Oil and coolant drip from a robot's hand, about 230 mm across, as it travels overhead; this is the middle one of five tray lengths that catch them, 1,375 mm long, with a bolting flange welded into each end. From its own middle, the opening that the hand passes down through is centred 27.5 mm to the left, inside a welded collar of 550 x 300 mm with 30 mm corners; a support arm lies under it 567.5 mm to the right, with M6 screws 140 mm either side of the centreline, and a 30 mm boss, threaded for an M12 drain cock, is welded under it 402.5 mm to the left and 50 mm forward. The next arm is 2,215 mm further left, under the neighbouring length, and tray and oil weigh about 200 N per metre. 40 a year.

An open channel catches the drips and carries itself between the arms, so one piece of 2 mm DC01 is laser-cut and folded twice. Its inside radius of 2 mm equals the sheet's thickness. At 40 a year a folded blank needs no tool of its own.

The channel is 380 mm wide, which leaves 40 mm a side beside the opening for the collar's weld. The walls are 125 mm high because the opening removes most of the floor there. Over 2,215 mm the load gives 200 × 2.215² / 8 = 123 N m, and the two remaining L-shaped edges carry it at about 9 MPa.

The opening, two 6.6 mm screw holes and a 13.5 mm drain hole are cut in the flat. Powder coating follows once flanges, collar and drain boss are welded on.

The part in FreeCAD (millimetres):

```python
"""Station tray."""

import FreeCAD as App
import Part
from FreeCAD import Vector

COLUMN_X = (-2800, 2800)
SHEET = 2
TRAY_X = -3555
TRAY_L = 1375
TRAY_COUNT = 5
TRAY_W = 380
TRAY_H = 125
TRAY_MIDS = [TRAY_X + (k + 0.5) * TRAY_L for k in range(TRAY_COUNT)]
HATCH_X, HATCH_L, HATCH_W, HATCH_R = (-1450, -145, 1475), 550, 300, 30  # openings for the ram
DRAINS = [(x, -50) for x in (-3200, -870, -520, 640, 2400)]
DRAIN_D = 12
TRAY_SCREW_PITCH = 280
HANGER_X = (-1765, 450, 1790)
CLEAR = {4: 4.5, 5: 5.5, 6: 6.6, 8: 9, 10: 11, 12: 13.5, 16: 17.5, 20: 22}


def drill(face, points, d, depth):
    return [Part.makeCylinder(d / 2, depth, Vector(x, y, face - depth)) for x, y in points]


def rounded(w, h, r, depth, at=(0, 0)):
    """A plate on z = 0 with its upright edges rounded."""
    plate = Part.makeBox(w, h, depth, Vector(at[0] - w / 2, at[1] - h / 2, 0))
    upright = [e for e in plate.Edges if abs(e.CenterOfMass.z - depth / 2) < 0.01]
    return plate.makeFillet(r, upright)


def trough(length, width, z0, z1, r):
    """A block along x with its two long bottom edges rounded."""
    block = Part.makeBox(length, width, z1 - z0, Vector(-length / 2, -width / 2, z0))
    bottom = [e for e in block.Edges
              if abs(e.CenterOfMass.z - z0) < 0.01 and abs(abs(e.CenterOfMass.y) - width / 2) < 0.01]
    return block.makeFillet(r, bottom)


def channel(length, width, height, t):
    outside = trough(length, width, 0, height, 2 * t)
    inside = trough(length, width - 2 * t, t, height, t)
    return outside.cut(inside)


def within(points, x0, x1):
    """The points that fall on a length from x0 to x1, measured from its middle."""
    return [(x - (x0 + x1) / 2, y) for x, y in points if x0 < x < x1]


ARM_HOLES = [(x, side * TRAY_SCREW_PITCH / 2) for x in COLUMN_X + HANGER_X for side in (-1, 1)]
k = 2

ends = TRAY_MIDS[k] - TRAY_L / 2, TRAY_MIDS[k] + TRAY_L / 2
tray = channel(TRAY_L, TRAY_W, TRAY_H, SHEET)
openings = drill(SHEET, within(ARM_HOLES, *ends), CLEAR[6], SHEET)
openings += drill(SHEET, within(DRAINS, *ends), CLEAR[DRAIN_D], SHEET)
for at in within([(x, 0) for x in HATCH_X], *ends):
    openings.append(rounded(HATCH_L, HATCH_W, HATCH_R, SHEET, at=at))

result = tray.cut(openings).removeSplitter()
Part.show(result)
```
